Left half, seen from the front, of a survey drone's fuselage, 200 a year. It gives the outer shape and joins the bonded frames inside. Coordinates in mm: y aft, z up from the ground, x from the middle plane.

- Right half: meets it at x = 0, 0.18 bond line.
- Nose, on the seam: 12 camera at z 233, 6 pitot tube at z 218.
- Battery inside: 108 wide, y -375 to -153, z 185 to 269.
- Nose cover seam: rises aft at 5.4° to y -62, z 288.
- Wing underside: from there to y 164, z 269; behind it the hatch seam rises at 15.5°.
- Leg seat: z 153, at y -153; the leg is 37 wide to x 24 and 28 from x 34.
- Camera opening: 120 long at y -4, up to z 176.
- Skid seat: z 214, 110 long, at y 665.
- Tail sleeve: 40.6 diameter, axis z 240, end y 806; screw heads 5.7 at y 793 and 801.
- Stabiliser pylon: top z 330, y 603 to 783.
- Left flank: 6.5 aerial at y 335, z 254; 3 mm static port stem at y 264, z 237; cooling outlet at y 662, z 236.
- Loads: battery 115 N; landing 730 N at the leg seat.
- Sun and showers.

A 1.3 m body with double curvature, 200 times a year, suits polycarbonate sheet, vacuum-formed in a hollow tool, then routed and painted. The hollow tool makes the outside the accurate face. Splitting at the middle plane leaves no undercut. Keel and crown also slope 0.03, or 1.7°, away from that plane, so the shell draws out.

The wall is 1.5 mm on average after forming. Where the body is fullest, the sheet stretches from 171 mm across the tool to about 280 mm round it, so it must start at 1.5 x 280 / 171 = 2.5 mm. It thins unevenly, so the first shells are to be measured inside before the frames are cut. The wall relies on the bonded frames for its shape, since the openings for wing, legs, camera and skid interrupt it. Their corners get 9 mm radii, and the wing seat's rear corner 18 mm, because polycarbonate cracks from sharp notches. The pylon is formed with the shell and blends into it at 12 mm, which saves a loaded joint under the tail.

The edge stops 0.09 mm short of the middle plane for half the bond line. In the flank I rout a 6.5 mm aerial hole, a 3.4 mm port hole, a 44 x 9 mm outlet slot and a 6.5 mm wide slot that clears both screw heads.

The model, in FreeCAD:

```python
"""Left shell."""

import math
import FreeCAD as App
import Part
from FreeCAD import Vector

PART = 0.09  # half the epoxy line between two half shells
CLEAR = {2.2: 2.5, 2.9: 3.2, 3: 3.4, 4: 4.5, 5: 5.5}  # clearance hole of each screw
HULL = [(-530, 4, 217, 225, 221, 2, 2), (-520, 20, 205, 240, 221, 2, 2), (-500, 33, 195, 255, 222, 2, 2.1),
        (-450, 52, 180, 277, 223, 2.1, 2.2), (-380, 68, 165, 296, 223, 2.3, 2.3), (-280, 80, 153, 311, 222, 2.6, 2.5),
        (-170, 84, 149, 320, 222, 2.7, 2.8), (-60, 80, 149, 324, 230, 2.7, 3.3), (60, 74, 151, 318, 238, 2.8, 2.8),
        (160, 70, 158, 304, 242, 2.7, 2.3), (260, 64, 166, 290, 237, 2.5, 2.2), (360, 57, 175, 278, 232, 2.3, 2.2),
        (470, 48, 185, 271, 232, 2.2, 2.2), (640, 34, 202, 267, 236, 2.1, 2.1), (780, 22.3, 217.6, 262.2, 240, 2.1, 2.1),
        (808, 22, 218, 262, 240, 2.1, 2.1)]
PYLON = [(320, 13, 236, 272, 250, 2, 2), (390, 17, 232, 283, 250, 2, 2.4), (500, 18, 230, 303, 250, 2, 3.2),
         (603, 18.5, 230, 329, 250, 2, 5), (660, 18, 230, 356, 250, 2, 6), (705, 15, 230, 366, 250, 2, 6),
         (750, 10.5, 230, 368, 250, 2, 6), (783, 1.4, 232, 368, 250, 2, 6)]
HULL_WALL = 1.5
HULL_DRAFT = 0.03  # slope of keel and crown away from the parting plane
TAIL_Y, THRUST_Z = 806, 240  # end of the tail cone, and its axis
PYLON_TOP, PYLON_BLEND = 330, 12
TRIM_RADIUS = 9
COVER_END = (-62, 288)
COVER_SLOPE = 5.4
HATCH_KNEE, HATCH_SLOPE = (164, 268.6), 15.5
CAMERA_Z = 233
CAMERA_D = 12
PITOT_Z = 218
PITOT_D = 6
STATIC_AT = (264, 237)
STATIC_STEM = (3, 10)
OUTLET_AT = (662, 236)
VENT_SIZE = (44, 9)
AERIAL_Y, AERIAL_Z, AERIAL_HOLE = 335, 254, 6.5
MOUNT_SCREW_YS = (793, 801)
MOUNT_HEAD_SLOT = 6.5
TURRET_Y = -4
TURRET_OPENING = 120
TURRET_OPENING_Z = 176
LEG_Y = -153
LEG_TOP = 153
LEG_W = 28
SKID_Y = 665
SKID_SEAT = 214
SKID_LENGTH = 110
WING_AT, INCIDENCE = (0, -60, 289), 5
ROOT_CHORD = 220
WING_FOIL = (0.084, -0.046)
EDGE = 0.4
WING = App.Placement(Vector(*WING_AT), App.Rotation(Vector(1, 0, 0), -INCIDENCE))


def row_at(rows, y):
    """The row at y, on curves that pass through the given rows without overshoot and round the nose."""
    warp = lambda v: math.sqrt(max(v - rows[0][0] + 0.4, 0))
    us = [warp(r[0]) for r in rows]
    rates = [[(q - p) / (v - u) for p, q in zip(a, b)] for a, b, u, v in zip(rows, rows[1:], us, us[1:])]
    slopes = [rates[0], *([2 * p * q / (p + q) if p * q > 0 else 0 for p, q in zip(a, b)] for a, b in zip(rates, rates[1:])), rates[-1]]
    at = warp(y)
    k = min(max(sum(u <= at for u in us) - 1, 0), len(rows) - 2)
    h = us[k + 1] - us[k]
    t = (at - us[k]) / h
    return (y, *((1 + 2 * t) * (1 - t) ** 2 * a + t * (1 - t) ** 2 * h * p + t * t * (3 - 2 * t) * b + t * t * (t - 1) * h * q
                 for a, b, p, q in list(zip(rows[k], rows[k + 1], slopes[k], slopes[k + 1]))[1:]))


def inner_row(rows, y, wall):
    """The row at y of the room that a wall of that thickness leaves."""
    near = [(row_at(rows, y + wall * math.sin(a)), wall * math.cos(a)) for a in (k * math.pi / 24 for k in range(-12, 13))]
    return (y, min(r[1] - d for r, d in near), max(r[2] + d for r, d in near), min(r[3] - d for r, d in near), *row_at(rows, y)[4:])


def flank(row, draft):
    """Close points on the right side of a section, from keel to crown."""
    y, half, keel, crown, mid, below, above = row
    points = []
    for k in range(401):
        t = math.pi * (k / 400 - 0.5)
        n, high = (above, crown - mid) if t > 0 else (below, keel - mid)
        x = half * math.cos(t) ** (2 / n) if 0 < k < 400 else 0
        points.append(Vector(x, y, mid + (high - math.copysign(draft * x, high)) * abs(math.sin(t)) ** (2 / n)))
    return points


def clamped_spline(points, start, end):
    """A smooth cubic through the points at parameters 0, 1, 2..., with the given derivatives at its ends."""
    second = points[0] + start * (1 / 3)
    last_but_one = points[-1] - end * (1 / 3)
    sums = [p * 12 for p in points[1:-1]]
    sums[0] = sums[0] - second * 3
    sums[-1] = sums[-1] - last_but_one * 3
    count = len(sums)
    diagonal = [7.0] + [8.0] * (count - 2) + [7.0]
    for i in range(1, count):
        f = 2 / diagonal[i - 1]
        diagonal[i] -= 2 * f
        sums[i] = sums[i] - sums[i - 1] * f
    poles = [sums[-1] * (1 / diagonal[-1])]
    for i in range(count - 2, -1, -1):
        poles = [(sums[i] - poles[0] * 2) * (1 / diagonal[i]), *poles]
    poles = [points[0], second, *poles, last_but_one, points[-1]]
    curve = Part.BSplineCurve()
    curve.buildFromPolesMultsKnots(poles, [4] + [1] * count + [4], [float(k) for k in range(len(points))], False, 3)
    return curve.toShape()


def section(row, draft, past):
    """The right half of a closed section, carried on so far past the middle plane."""
    fine = flank(row, draft)
    run = [0]
    for a, b in zip(fine, fine[1:]):
        run.append(run[-1] + (b - a).Length + (row[3] - row[2]) / 1000)
    points = [fine[0]]
    for k in range(1, 16):
        s = run[-1] * k / 16
        i = sum(r <= s for r in run) - 1
        points.append(fine[i] + (fine[i + 1] - fine[i]) * ((s - run[i]) / (run[i + 1] - run[i])))
    points.append(fine[-1])
    ways = [Vector(way, 0, draft) * min((a - b).Length, 1.5 * b.x)
            for way, a, b in ((1, points[0], points[1]), (-1, points[-1], points[-2]))]
    side = clamped_spline(points, *ways)
    back = Vector(past, 0, 0)
    corners = [points[-1], points[-1] - back, points[0] - back, points[0]]
    return Part.Wire([side, *(Part.makeLine(a, b) for a, b in zip(corners, corners[1:]))])


def body(rows, wall, span, count, draft, past):
    """A smooth solid through the rows, or the room inside its wall; the sections gather at both ends."""
    y0, y1 = span
    sections = [section(inner_row(rows, y0 + (y1 - y0) * math.sin(k * math.pi / 2 / count) ** 2, wall), draft, past)
                for k in range(count + 1)]
    return Part.makeLoft(sections, True, False, False, 8)


def half_fuselage(wall=0):
    """The right half of hull and pylon as it lies in the mould, or the room inside it."""
    more = 1 if wall else 0
    hull = body(HULL, wall, (HULL[0][0] + wall, HULL[-1][0] + more), 56, HULL_DRAFT, 11 + more)
    pylon = body(PYLON, wall, (PYLON[0][0], PYLON[-1][0] - wall), 30, HULL_DRAFT, 13 + more)
    half = hull.fuse(pylon).removeSplitter()
    blend = [e for e in half.Edges
             if e.BoundBox.YLength > 100 and e.valueAt(e.getParameterByLength(e.Length / 2)).x > PYLON_BLEND]
    return half.makeFillet(PYLON_BLEND + wall, blend)


def rise(y, chord, high):
    """Height of one face: a four-digit nose to 60% of the chord, and straight from there."""
    s = min(max(y / chord, 0), 0.6) / 0.6 * 0.7
    z = abs(high) * chord * 10 * (0.2969 * s ** 0.5 - 0.126 * s - 0.3516 * s ** 2 + 0.2843 * s ** 3 - 0.1015 * s ** 4)
    return z + (EDGE - z) * max(y / chord - 0.6, 0) / 0.4


def face_z(y, chord, high):
    """z of the upper or lower face at y."""
    return math.copysign(1, high) * rise(y, chord, high)


def seam():
    """y, z of the seams' far ends, beyond nose and crown."""
    (y0, z0), (y1, z1) = COVER_END, HATCH_KNEE
    return (-545, z0 - (y0 + 545) * math.tan(math.radians(COVER_SLOPE))), (285, z1 + (285 - y1) * math.tan(math.radians(HATCH_SLOPE)))


def hull_openings():
    """What is trimmed off each shell: covers and wing seat, leg seat, turret opening, skid seat."""
    nose, tail = (Vector(0, *p) for p in seam())
    cover_end, knee = Vector(0, *COVER_END), Vector(0, *HATCH_KNEE)
    seat = [cover_end, *(WING.multVec(Vector(0, y, face_z(y, ROOT_CHORD, WING_FOIL[1]) - 0.7)) for y in (8, 20, 40, 70, 100, 132))]
    curve = Part.BSplineCurve()
    curve.interpolate(seat)

    # rounded knee between wing seat and hatch
    radius = 2 * TRIM_RADIUS
    u = (seat[-1] - knee).normalize()
    v = (tail - knee).normalize()
    angle = u.getAngle(v) / 2
    start = knee + u * (radius / math.tan(angle))
    end = knee + v * (radius / math.tan(angle))
    middle = knee + (u + v).normalize() * (radius / math.sin(angle) - radius)

    corners = [end, tail, Vector(0, tail.y, PYLON_TOP + 5), Vector(0, nose.y, PYLON_TOP + 5), nose, cover_end]
    outline = Part.Wire([curve.toShape(), Part.makeLine(seat[-1], start), Part.Arc(start, middle, end).toShape(),
                         *(Part.makeLine(a, b) for a, b in zip(corners, corners[1:]))])
    openings = [Part.Face(outline).extrude(Vector(100, 0, 0))]
    for y, length, top in ((LEG_Y, LEG_W + 2 * TRIM_RADIUS + 2, LEG_TOP + 0.2), (TURRET_Y, TURRET_OPENING, TURRET_OPENING_Z), (SKID_Y, SKID_LENGTH, SKID_SEAT + 0.2)):
        box = Part.makeBox(100, length, 40, Vector(0, y - length / 2, top - 40))
        openings.append(box.makeFillet(TRIM_RADIUS, [e for e in box.Edges if e.BoundBox.XLength > 99]))
    return openings


def slot(y0, y1, z, width):
    """A slot through the left side, between two centres."""
    r = width / 2
    a, b = Vector(0, y0, z - r), Vector(0, y1, z - r)
    c, d = Vector(0, y1, z + r), Vector(0, y0, z + r)
    outline = Part.Wire([Part.makeLine(a, b), Part.Arc(b, Vector(0, y1 + r, z), c).toShape(),
                         Part.makeLine(c, d), Part.Arc(d, Vector(0, y0 - r, z), a).toShape()])
    return Part.Face(outline).extrude(Vector(-100, 0, 0))


def hull_vent():
    y, z = OUTLET_AT
    length, width = VENT_SIZE
    return slot(y - (length - width) / 2, y + (length - width) / 2, z, width)


def hull_holes():
    """For the heads of the pusher mount's screws, the static port and the aerial."""
    left = Vector(-1, 0, 0)
    return [slot(*MOUNT_SCREW_YS, THRUST_Z, MOUNT_HEAD_SLOT),
            Part.makeCylinder(CLEAR[STATIC_STEM[0]] / 2, 100, Vector(0, *STATIC_AT), left),
            Part.makeCylinder(AERIAL_HOLE / 2, 100, Vector(0, AERIAL_Y, AERIAL_Z), left)]


NOSE_HOLES = [(CAMERA_Z, CAMERA_D + 0.5), (PITOT_Z, PITOT_D + 0.5)]


def trimmed_shell():
    shell = half_fuselage().cut(half_fuselage(HULL_WALL))
    shell = shell.common(Part.makeBox(100, 1400, 200, Vector(PART, TAIL_Y - 1400, PYLON_TOP - 200)))
    for opening in hull_openings():
        shell = shell.cut(opening)
    for z, d in NOSE_HOLES:
        shell = shell.cut(Part.makeCylinder(d / 2, 40, Vector(0, -500, z), Vector(0, -1, 0)))
    return shell


shell = trimmed_shell().mirror(Vector(0, 0, 0), Vector(1, 0, 0))
for hole in [*hull_holes(), hull_vent()]:
    shell = shell.cut(hole)

result = shell
Part.show(result)
```
